- Leads a stiff push-pull wire, stranded and 1.6 mm thick, from an air shutter inside a gas firebox to a setting arm below it.
- Datum: the guide's mouth, on the wire's axis at the shutter's level, 26 mm from the wire's end in the shutter at mid-travel. Distances run along and below this line.
- The wire is clamped in a barrel on the arm, 316 mm along and 91 mm below. The barrel moves about 12 mm either way along the line, and up to 5 mm aside.
- The firebox floor, 1.2 mm steel, lies 47 mm below the mouth. The guide passes through it and must be sealed there.
- Travel about 20 mm, with 2 N at the shutter in both directions.
- Warm and dry; no lubrication.
- 1,200 a year.

A wire that has to push must be held closely and turned as little as possible. The guide is a 304 stainless tube, 4.76 mm outside with a 1.2 mm wall. Its 2.4 mm bore leaves 0.4 mm all round the wire, and the thick wall stands welding to the floor, which also seals it.

It runs level for 110 mm, then bends down 25 degrees, straight at the barrel. This single bend adds little drag: with friction of 0.3, 2 N becomes 2 x e^(0.3 x 0.44) = 2.3 N. The bend radius is 50 mm, about ten tube diameters, so a simple draw bender keeps the bore round.

The guide ends 70 mm below its mouth, 22 mm under the floor. That leaves about 49 mm of free wire at mid-travel, which bends level again to enter the barrel and flexes some 10 degrees as the barrel moves.

The model, in OpenSCAD:

```openscad
// Rear guide.

$fn = 96;

SHEET = 1.21;
TRAY_Z = 140;
WIRE_D = 1.6;
GUIDE_D = 4.763;
GUIDE_WALL = 1.2;
GUIDE_R = 50;
GUIDE_START = -176;
GUIDE_SLOPE = 25;
GUIDE_DROP = 70;
STOP_X = [-402, -492];
STOP_Z = 52;
WIRE_Z = TRAY_Z + SHEET + WIRE_D;
GUIDE_BEND_X = [for (x = STOP_X) x + (WIRE_Z - STOP_Z) / tan(GUIDE_SLOPE)];

eps = 0.01;

function guide_line(n) =
    let (bend = GUIDE_BEND_X[n] - GUIDE_START)
    [[0, 0], [bend, 0], [bend - GUIDE_DROP / tan(GUIDE_SLOPE), -GUIDE_DROP]];

corners = guide_line(1);
d = GUIDE_D;
wall = GUIDE_WALL;
radius = GUIDE_R;

slope = GUIDE_SLOPE;
setback = radius * tan(slope / 2);  // from the corner to each end of the bend
bend = corners[1][0];

// Round bar along the guide line, longer by extra at both ends
module bar(r, extra = 0) {
    // level run
    translate([bend + setback - eps, 0, 0])
        rotate([0, 90, 0])
            cylinder(r = r, h = eps - bend - setback + extra);

    // bend
    translate([bend + setback, 0, -radius])
        rotate([90, 0, 0])
            rotate(90)
                rotate_extrude(angle = slope, $fn = 360)
                    translate([radius, 0])
                        circle(r = r, $fn = 96);

    // sloping run
    translate([corners[2][0], 0, corners[2][1]])
        rotate([0, 90 - slope, 0])
            translate([0, 0, -extra])
                cylinder(r = r, h = GUIDE_DROP / sin(slope) - setback + eps + extra);
}

difference() {
    bar(d / 2);
    bar(d / 2 - wall, extra = 1);
}
```
